A seal is wanted between a drone's hub and the tray that closes the electronics well beneath it. Both are glass-filled mouldings, so neither face is perfectly flat.

The two faces meet in a closed twelve-sided band about 2 mm wide; for 46 mm at the rear the lower face is a rubber block, 0.2 mm higher. Measured from the well's centre, its outer sides lie at 68 mm toward each of the six arms, where they are 40 mm long, and at 69 mm between the arms. The tray's outer corners have a 6 mm radius. Four stops on the tray hold the faces 1.4 mm apart; they are 6 mm across, on a radius of 72 mm midway between arms, and the seal must stay clear of them. The tray's four small screws have to close it. Inside the band there is free room for several millimetres.

It meets rinsing water and drifting spray, and is replaced when a dealer opens the well. Yearly need: 2,000.

Two moulded faces and only four M3 screws call for something soft. Solid rubber would push the tray's rim away between the screws, so I take closed-cell EPDM foam, which needs little force and doesn't soak up water.

The sheet is 2 mm thick. At the 1.4 mm gap it is squeezed by 30 per cent, enough to follow an uneven rim.

The outline follows the tray's edge with the same 6 mm corners, so the fitter can line it up by eye. Straight past the four stops it would clear them by only 0.1 mm, which a steel-rule die in foam and laying by eye can't hold: foam could be trapped on a stop and keep the gap open. So the outline has a hollow of 3.5 mm radius about each stop's centre, which gives 0.5 mm of room and leaves about 1.5 mm of the band covered there. The strip is 3 mm wide on a 2 mm band. The extra millimetre hangs inward, where there is room, and keeps the band covered where the strip lies a little too far out. Where it lies too far in, the band's outer edge is bared by as much: 0.5 mm off leaves about 1.5 mm covered, and 1 mm at the hollows. It is cut in one piece on a steel-rule die, so there is no joint to leak.

The part in CadQuery (millimetres):

```python
"""Well gasket."""

import math
import cadquery as cq

ARMS = range(1, 7)
ARM_STEP = 60
WELL_R = 67
SIDE_RIB = 20
GASKET_FREE = 2
WELL_SCREW_R, WELL_SCREW_ANGLES = 72, (30, 150, 210, 330)
STOP_ROOM = 3.5  # radius of the hollows about the tray's stops, which are 6 across


def sin(angle):
    return math.sin(math.radians(angle))


def cos(angle):
    return math.cos(math.radians(angle))


def turn(points, angle, about=(0, 0)):
    """Plane points turned about the origin, then set down at about."""
    return [(about[0] + x * cos(angle) - y * sin(angle), about[1] + x * sin(angle) + y * cos(angle)) for x, y in points]


def ring_plan(radius):
    return [p for n in ARMS for p in turn([(radius, -SIDE_RIB), (radius, SIDE_RIB)], ARM_STEP * n)]


WELL_PLAN = ring_plan(WELL_R + 1)

opening = (
    cq.Workplane("XY")
    .polyline(WELL_PLAN)
    .close()
    .offset2D(-3)
    .extrude(GASKET_FREE)
    .edges("|Z")
    .fillet(3)
)

stops = (
    cq.Workplane("XY")
    .pushPoints([turn([(WELL_SCREW_R, 0)], a)[0] for a in WELL_SCREW_ANGLES])
    .circle(STOP_ROOM)
    .extrude(GASKET_FREE)
)

gasket = (
    cq.Workplane("XY")
    .polyline(WELL_PLAN)
    .close()
    .extrude(GASKET_FREE)
    .edges("|Z")
    .fillet(6)
    .cut(opening)
    .cut(stops)
)

result = gasket
```
